- Job: top cover over a drone's flight electronics. It must pass satellite signals to the receiver under it and stand years of sun. The 2.4 GHz radio's aerials hang below the body.
- Datum: body centre, z = 0 in the arm plane, nose toward -y.
- It is held by M3 screws into a plate whose top lies at z 24.5: (±37.5, -130), (±114, ±62), (±45, 116).
- The lower housing's rim stands inside it at z 35, with corners (±152, ±26.8), (±127.2, ±52.6), (±120.2, ±98.5), (±99.9, ±117.8), (±44.7, ±149.7), and carries 3 mm foam.
- Six arms pass below, with 48 mm rubber rings that reach z 24.
- Equipment with its plugs reaches z 53.5, with leads arching to z 61 near the middle.
- A status light at (0, 132) has its case top at z 42.5, with 3 mm foam, and a lens of 29 x 8.
- 500 pieces a year.

Satellite signals rule out metal, and sunlight points to ASA. I mould it with a wall of about 2 mm.

The rim lies at z 24.5, just above the rubber rings on the arms. Only at the nose, between two arms, does a lip reach down to z -3. Above the rim the sides bevel inward, and the inside of that bevel presses on the outer edge of the foam on the housing's rim.

Eight screw wells run down to the plate, each with a 2 mm floor. The screws therefore clamp plastic against metal and don't pull on the roof. Wells and sides have draft, so the mould needs only two halves.

The crown rises to about z 68, which clears the leads. A trough and ridges fold the large roof, which stiffens it without a thicker wall. A collar round the 30 x 9 mm window ends at z 44.5 and squeezes the light's foam from 3 to 2 mm.

The model, in build123d:

```python
"""Canopy."""

import functools
import math
from build123d import *

DRAFT = 1
SHUT_DRAFT = 3
FACE_R = 155                    # the six faces that the arms leave
FACE_HALF, FACE_NOSE = 28, 37   # along such a face: to the cheek, to the nose
CHEEK, WAIST = (123, 100), (130, 54)
CANOPY_WALL, CANOPY_RIM, CANOPY_EAVE, CANOPY_BEVEL = 2, 24.5, 36, (11, 21)
LIP_Z, LIP_HALF, LIP_TOP_HALF = -3, 46, 66
CROWN_Z, CROWN_Y, CROWN_FALL_X, CROWN_FALL_Y = 68, 8, 19, 25
HOOD_HALF, HOOD_FLARE, HOOD_FLANK, HOOD_STEP = 52, 10, 20, 8
TROUGH_HALF, TROUGH_FLANK, TROUGH_DEPTH = 20, 18, 3       # along the middle of the hood
CHEEK_X, CHEEK_FLANK, CHEEK_RISE = 100, 20, 4             # the ridge of each cheek
TAIL_BOSS_D, TAIL_BOSS_Z = 13, 57                         # round the two rear screws
CANOPY_SCREWS = [(s * x, y) for x, y in ((37.5, -130), (114, -62), (114, 62), (45, 116)) for s in (1, -1)]
WELL_D, WELL_HOLE = 6.6, 3.8
STATUS_Y, STATUS_SIZE, STATUS_CASE = 132, (30, 9), (40, 18, 18)
GASKET_GAP = 2
PLATE_T = 2
PLATE_GAP = 45
PLATE_TOP = PLATE_GAP / 2 + PLATE_T
HANGING = (Align.CENTER, Align.CENTER, Align.MAX)


def tan(degrees):
    return math.tan(math.radians(degrees))


def polar(r, degrees, side=0.0):
    """The point r out along a direction, and side to the left of it."""
    c, s = math.cos(math.radians(degrees)), math.sin(math.radians(degrees))
    return (r * c - side * s, r * s + side * c)


def inset(points, by):
    """An anticlockwise polygon with its sides moved in; by is one figure, or one for each side."""
    by = by if isinstance(by, list) else [by] * len(points)
    lines = []
    for (x0, y0), (x1, y1), d in zip(points, points[1:] + points[:1], by):
        length = math.hypot(x1 - x0, y1 - y0)
        a, b = (y0 - y1) / length, (x1 - x0) / length
        lines.append((a, b, a * x0 + b * y0 + d))
    return [((c * e - f * b) / (a * e - d * b), (a * f - d * c) / (a * e - d * b)) for (a, b, c), (d, e, f) in zip(lines[-1:] + lines, lines)]


def faceted(points, levels):
    """Flat facets through a polygon that is inset at each (height, inset)."""
    return Solid.make_loft([Wire.make_polygon([(x, y, z) for x, y in inset(points, by)]) for z, by in levels], ruled=True)


def turned(points, axis=Axis.Z, arc=360):
    """A solid of revolution: (radius, z) about Z, or (x, radius) about X, beginning on the +y side."""
    corners = [(a, 0, b) if axis == Axis.Z else (a, b, 0) for a, b in points]
    return Solid.revolve(Face(Wire.make_polygon(corners)), arc, axis)


def peg(at, d, z0, z1, draft):
    """An upright cone that is d across at z0 and narrows toward z1."""
    return turned([(0, z0), (d / 2, z0), (d / 2 - abs(z1 - z0) * tan(draft), z1), (0, z1)]).moved(Location((*at, 0)))


def slot_peg(at, length, width, z0, z1, draft, angle=0):
    """The same with the outline of a slot."""
    wires = []
    for z, less in ((z0, 0), (z1, abs(z1 - z0) * tan(draft))):
        a, r = (length - width) / 2, width / 2 - less
        wires.append(Wire([Edge.make_line((-a, -r, z), (a, -r, z)), Edge.make_three_point_arc((a, -r, z), (a + r, 0, z), (a, r, z)),
                           Edge.make_line((a, r, z), (-a, r, z)), Edge.make_three_point_arc((-a, r, z), (-a - r, 0, z), (-a, -r, z))]))
    return Solid.make_loft(wires, ruled=True).moved(Location((*at, 0), (0, 0, angle)))


def body_outline():
    """The plan of the canopy, anticlockwise from the right end of the nose."""
    front = [polar(FACE_R, -60, -FACE_NOSE), polar(FACE_R, -60, FACE_HALF), (CHEEK[0], -CHEEK[1]), (WAIST[0], -WAIST[1]), (FACE_R, -FACE_HALF)]
    right = front + [(x, -y) for x, y in reversed(front)]
    return right + [(-x, y) for x, y in reversed(right)]


def crown(drop):
    """All below the canopy's top: a raised hood with a trough along its middle, and a ridged cheek each side."""
    sections = []
    for y in range(-180, 181, 45):
        v = ((y - CROWN_Y) / FACE_R) ** 2
        half, step, fade = HOOD_HALF + HOOD_FLARE * v, HOOD_STEP * (1 - 0.7 * v), 1 / (1 + 4 * v)
        top = lambda x, down=0: (x, y, CROWN_Z - drop - CROWN_FALL_Y * v - CROWN_FALL_X * (x / FACE_R) ** 2 - down)
        dip = TROUGH_DEPTH * fade - 1
        edges = [Edge.make_line(top(-TROUGH_HALF, dip), top(TROUGH_HALF, dip))]
        for s in (1, -1):
            creases = [top(s * TROUGH_HALF, dip), top(s * (TROUGH_HALF + TROUGH_FLANK), -1), top(s * half), top(s * (half + HOOD_FLANK), step),
                       top(s * CHEEK_X, step - 1 - CHEEK_RISE * fade), top(s * (CHEEK_X + CHEEK_FLANK), step - 1), top(s * 180, step + 2), (s * 180, y, -40)]
            edges += [Edge.make_line(a, b) for a, b in zip(creases, creases[1:])]
        sections.append(Wire(edges + [Edge.make_line((-180, y, -40), (180, y, -40))]))
    return Solid.make_loft(sections)


@functools.cache
def canopy_form(wall=0):
    """The canopy's outer body or, with a wall, the room in it."""
    lean = lambda z: (z - CANOPY_RIM) * tan(SHUT_DRAFT) + wall
    eave, low, (inward, rise) = CANOPY_EAVE - wall / 3, LIP_Z - wall, CANOPY_BEVEL
    with BuildPart() as form:
        add(faceted(body_outline(), [(low, lean(low)), (eave, lean(eave)), (eave + rise, lean(eave) + inward), (CROWN_Z + 5, lean(eave) + inward + 2)]))
        add(crown(wall * 1.05), mode=Mode.INTERSECT)
        if not wall:
            add([peg(at, TAIL_BOSS_D + 2, TAIL_BOSS_Z - 12, TAIL_BOSS_Z, 6) for at in CANOPY_SCREWS[-2:]])
    return form.part


def canopy_under():
    """What lies below the rim, but for the nose's lip."""
    with BuildPart() as under:
        with Locations((0, 0, CANOPY_RIM)):
            Box(3 * FACE_R, 3 * FACE_R, 60, align=HANGING)
        with BuildSketch(Plane.XZ.offset(FACE_R - 19)):
            Polygon((-LIP_HALF, LIP_Z), (LIP_HALF, LIP_Z), (LIP_TOP_HALF, CANOPY_RIM), (-LIP_TOP_HALF, CANOPY_RIM), align=None)
        extrude(amount=40, mode=Mode.SUBTRACT)
    return under.part


STATUS_RIM = PLATE_TOP + STATUS_CASE[2] + GASKET_GAP


def canopy_posts():
    """Walls of the screw wells, and the rim that presses the status light's gasket."""
    return [*(peg(at, WELL_D + 3.2, CANOPY_RIM - 1, 80, -DRAFT) for at in CANOPY_SCREWS), slot_peg((0, STATUS_Y), *(v + 5 for v in STATUS_SIZE), STATUS_RIM, 60, -3)]


def canopy_openings():
    """Screw wells, and the window of the status light."""
    floor = CANOPY_RIM + CANOPY_WALL
    return [*(peg(at, WELL_D, floor, 80, -DRAFT).fuse(peg(at, WELL_HOLE, CANOPY_RIM, floor, 0)) for at in CANOPY_SCREWS),
            slot_peg((0, STATUS_Y), *STATUS_SIZE, STATUS_RIM - 1, 60, -3)]


with BuildPart() as canopy:
    add(canopy_form())
    add(canopy_form(CANOPY_WALL).cut(*canopy_posts()), mode=Mode.SUBTRACT)
    add(canopy_under(), mode=Mode.SUBTRACT)
    add(canopy_openings(), mode=Mode.SUBTRACT)

result = canopy.part
```
